- Bottom and two sides of the sliding bin that catches regrind under a granulator. 200 a year.
- Datum: x from the machine's middle, y from the rotor axis, z from the floor.
- It slides on a sheet at z 113, between guides 20 high at x ±176, and comes out forward.
- Its ends are at y −228 and 228. A 1.5 mm sheet closes each from inside; the front one has a top edge 4.5 thick.
- Fixed skirts hang into the bin, with outer faces at x ±166.5 and lower edges at z 350. The lowest part over the side walls is at z 380.
- It must hold at least 30 litres below the skirts' edges, about 15 kg of flakes.
- Operators grip it with bare hands. It is dragged out several times a shift.

I fill the room there is: 349 wide outside, which leaves 1.5 to each guide, and the rim at z 376, 4 under the lowest part above it. Up to the skirts that gives 346 x 453 x 235 = 37 litres.

One sheet of 1.5 mm DC01 makes bottom and sides, folded twice to a trough, so no seam lies along the bottom corners where flakes would lodge. DC01 takes the tight folds.

The top edges are turned inward by 12 mm. That takes the sharp edge off the rim and stiffens the long sides. The turned edge is 4.5 thick, so its inner face is at x 170, 3.5 from the skirt; with the bin pushed fully to one side 2 remain. It stops 6 short of each end, clear of the front sheet's own thick edge.

The fold alone leaves cut edges for bare hands to meet: the 6 mm left unfolded at each corner, 3 below the rim; the fold's ends, which stand up beside them; the fold's own lower edge, 12 down inside, where fingers close over the rim; and the outer edges of bottom and sides at both ends of the trough, which the end sheets do not cover. So the blank is deburred and its edges are rounded to 0.5 mm all round, on both faces, before it is folded; afterwards no tool gets into the 1.5 gap behind the fold's lower edge. The trough's ends are dressed to the same round once the end sheets are welded in.

CAD program (FreeCAD, mm):

```python
"""Bin body."""

import FreeCAD as App
import Part
from FreeCAD import Vector

FLOOR_T = 3
PAD_T = 10
BASE_Z = 100
FLOOR_Z = BASE_Z + PAD_T + FLOOR_T
BULKHEAD_Y = 228
BIN_T = 1.5
BIN_X = 174.5
BIN_FRONT = -228
BIN_TOP = 376
BIN_HEM = 12
HEM_RELIEF = 6


def fillet_bends(shape, x, z, radius):
    """Rounds the two edges along Y that lie at -x and x, at height z."""
    edges = [e for e in shape.Edges
             if abs(abs(e.CenterOfMass.x) - x) < 1e-3 and abs(e.CenterOfMass.z - z) < 1e-3]
    return shape.makeFillet(radius, edges)


def bin_hem(face, way):
    """A top edge that is folded back inside; the bin lies toward way (1 or -1) of the outer face."""
    x = face + way * 1.5 * BIN_T
    y = BIN_FRONT + HEM_RELIEF
    outer, inner = 1.5 * BIN_T, BIN_T / 2
    low, bend = BIN_TOP - BIN_HEM, BIN_TOP - outer
    edges = [
        Part.makeLine(Vector(x - outer, y, low), Vector(x - outer, y, bend)),
        Part.Arc(Vector(x - outer, y, bend), Vector(x, y, bend + outer), Vector(x + outer, y, bend)).toShape(),
        Part.makeLine(Vector(x + outer, y, bend), Vector(x + outer, y, low)),
        Part.makeLine(Vector(x + outer, y, low), Vector(x + inner, y, low)),
        Part.makeLine(Vector(x + inner, y, low), Vector(x + inner, y, bend)),
        Part.Arc(Vector(x + inner, y, bend), Vector(x, y, bend + inner), Vector(x - inner, y, bend)).toShape(),
        Part.makeLine(Vector(x - inner, y, bend), Vector(x - inner, y, low)),
        Part.makeLine(Vector(x - inner, y, low), Vector(x - outer, y, low)),
    ]
    length = BULKHEAD_Y - BIN_FRONT - 2 * HEM_RELIEF
    return Part.Face(Part.Wire(edges)).extrude(Vector(0, length, 0))


edge = BIN_TOP - 2 * BIN_T
length = BULKHEAD_Y - BIN_FRONT
height = edge - FLOOR_Z

# Floor and side walls, bent from one sheet; its edges are rounded to 0.5 all round before folding (not modelled)
body = Part.makeBox(2 * BIN_X, length, height, Vector(-BIN_X, BIN_FRONT, FLOOR_Z))
inside = Part.makeBox(2 * (BIN_X - BIN_T), length + 2, height,
                      Vector(-BIN_X + BIN_T, BIN_FRONT - 1, FLOOR_Z + BIN_T))
body = body.cut(inside)
body = fillet_bends(body, BIN_X, FLOOR_Z, 2 * BIN_T)
body = fillet_bends(body, BIN_X - BIN_T, FLOOR_Z + BIN_T, BIN_T)

# Hems along the top edges
body = body.multiFuse([bin_hem(-way * BIN_X, way) for way in (-1, 1)])

result = body.removeSplitter()
Part.show(result)
```
